We need 2,000 propellers a year that turn anticlockwise, seen from above, on a ducted racing quadcopter of 42 g at most. Each must lift at least 31.5 g; the motor gives 1.5 mN m at 51,000 rpm. It sits on a 3 mm boss, from which a plain 1.0 mm steel shaft rises 4.7 mm, and is changed by hand. The guard ring round it has a 42.2 mm bore, and its rim stands 3.3 mm above the boss. The motor's top, 10.5 mm across, lies 0.7 mm below the boss. Blades will strike gates and walls.

Strikes call for blades that bend, and lift calls for thin ones, so the propeller is injection moulded in nylon (PA6). At 40 mm across it leaves 1.1 mm to the ring.

Two blades with about 25 mm of pitch over their middle should lift some 36 g at 51,000 rpm, to be tested. They thin from about 1 mm near the hub to 0.7 mm at the tip, with edges of 0.25 mm so that the mould fills. At that speed a 0.082 g blade, centred 10.7 mm out, pulls with 25 N, or about 7 MPa at the root.

The shaft is plain, so the hub must hold by friction. Its 1.04 mm bore has three flats that lie 0.45 mm from the axis, and the shaft crushes each by 0.05 mm. A hub 5.2 mm high gives about 4 mm of grip, and a 0.5 mm lead-in starts the shaft straight.

CAD program (CadQuery, mm):

```python
"""Propeller CCW."""

import math
import cadquery as cq

PROP_D = 40
HUB_D = 4.7
HUB_H = 5.2
PROP_BORE, PROP_GRIP, PROP_LEAD = 1.04, 0.9, 0.5  # for the standard 1 mm shaft, which crushes three flat ribs in the bore
BLADE_ROWS = [  # 25 mm of pitch
    (1.2, (1.6, 3.4), (-1.3, 1.1), 1.2, 0.1),
    (3, (2.9, 3.8), (-1.3, 1.1), 1, 0.2),
    (5, (4.5, 4.2), (-1.1, 1.1), 0.9, 0.2),
    (9, (5.9, 4.2), (-0.9, 1.2), 0.8, 0.2),
    (13, (6.1, 3.6), (-1.1, 1.4), 0.75, 0.2),
    (17, (4.6, 2.9), (-1.7, 1.6), 0.7, 0.2),
    (20.4, (2.2, 2.4), (-2.4, 1.8), 0.7, 0.1),
]
BLADE_EDGE = 0.25  # so that they fill


def blade_line(row, lift):
    """Points across a blade from trailing to leading edge: its back (lift 1), mean line (0) or face (-1)."""
    x, (y1, z1), (y0, z0), thick, camber = row
    stretch = math.hypot(y1 - y0, z1 - z0) / (y1 - y0)
    shape = [(0, 0), (0.2, 0.65), (0.4, 0.92), (0.6, 1), (0.8, 0.85), (1, 0)]
    return [(x, y0 + t * (y1 - y0), z0 + t * (z1 - z0) + 4 * camber * t * (1 - t) + lift * (BLADE_EDGE + full * (thick * stretch - BLADE_EDGE)) / 2) for t, full in shape]


def blade():
    sections = []
    for row in BLADE_ROWS:
        back, face = ([p[1:] for p in blade_line(row, lift)] for lift in (1, -1))
        section = (
            cq.Workplane("YZ", origin=(row[0], 0, 0))
            .spline(back)
            .lineTo(*face[-1])
            .spline(face[::-1])
            .close()
        )
        sections.append(section.val())
    disc = cq.Workplane("XY").cylinder(4 * HUB_H, PROP_D / 2).rotate((0, 0, 0), (0, 0, 1), 90)
    return cq.Workplane(obj=cq.Solid.makeLoft(sections)).intersect(disc)


wing = blade()
bore = (
    cq.Workplane("XY")
    .circle(PROP_BORE / 2)
    .extrude(HUB_H)
    .rotate((0, 0, 0), (0, 0, 1), 60)
    .intersect(cq.Workplane("XY").polygon(3, PROP_GRIP / math.cos(math.pi / 3)).extrude(HUB_H))
)
lead = cq.Workplane(obj=cq.Solid.makeCone(PROP_BORE / 2 + 0.2, PROP_GRIP / 2 - 0.05, PROP_LEAD))

propeller = (
    cq.Workplane("XY")
    .circle(HUB_D / 2)
    .extrude(HUB_H)
    .rotate((0, 0, 0), (0, 0, 1), 105)
    .faces(">Z")
    .edges()
    .fillet(1)
    .faces("<Z")
    .edges()
    .fillet(0.3)
    .union(wing)
    .union(wing.rotate((0, 0, 0), (0, 0, 1), 180))
    .cut(bore)
    .cut(lead)
)

result = propeller
```
